A gantry robot in a machine shop stands on two columns of 200 mm square tube with 12 mm corner radii, each on a steel floor plate, and this piece stiffens the joint between tube and plate at each corner of the tube. It stands upright on the plate and runs outward from the rounded corner, 18 degrees off the plate's long direction; on that same line an M20 anchor with a 37 mm washer stands 285 mm out from the tube, and a weld seam runs round the tube's foot. When the robot hits an end stop, each column foot sees up to 14 kN m across the plate's short side, shared by four of these pieces, and 320 are needed a year.

The piece is a flat web in one plane, so it is laser-cut from 10 mm S235, which welds readily to tube and plate. It reaches 230 mm out. The washer's edge begins at 285 − 18.5 = 266 mm, so 36 mm stays free for the nut and its spanner.

It climbs 610 mm up the tube, so the moment enters the wall over a long seam. At 18 degrees the middles of opposite gussets' feet lie about 259 mm apart across the plate. Two share each side: 14 kN m / 0.259 m / 2 = 27 kN. Over a foot 215 mm long and 10 mm thick that is 13 MPa.

Both ends are blunt, 110 mm high at the toe and 70 mm wide at the top, which leaves solid metal where the welds turn the corner. The inner corner is clipped by 15 mm to clear the seam round the tube.

CAD program (build123d, mm):

```python
"""Foot gusset, drawn lying flat: x runs out from the tube, y up from the floor plate."""

from build123d import *

GUSSET_T, GUSSET_CLIP = 10, 15
FOOT_GUSSET = dict(run=230, rise=610, toe=110, nose=70)


def outline(points, plane=Plane.XY):
    if sum(a[0] * b[1] - b[0] * a[1] for a, b in zip(points, [*points[1:], points[0]])) < 0:
        points = points[::-1]
    with BuildSketch(plane, mode=Mode.PRIVATE) as shape:
        Polygon(*points, align=None)
    return shape.sketch


def column_gusset(run, rise, toe, nose):
    """Blunt at the plate and at the tube; the clipped corner clears their seam."""
    with BuildPart() as gusset:
        extrude(outline([(GUSSET_CLIP, 0), (run, 0), (run, toe), (nose, rise), (0, rise), (0, GUSSET_CLIP)]), GUSSET_T / 2, both=True)
    return gusset.part


result = column_gusset(**FOOT_GUSSET)
```
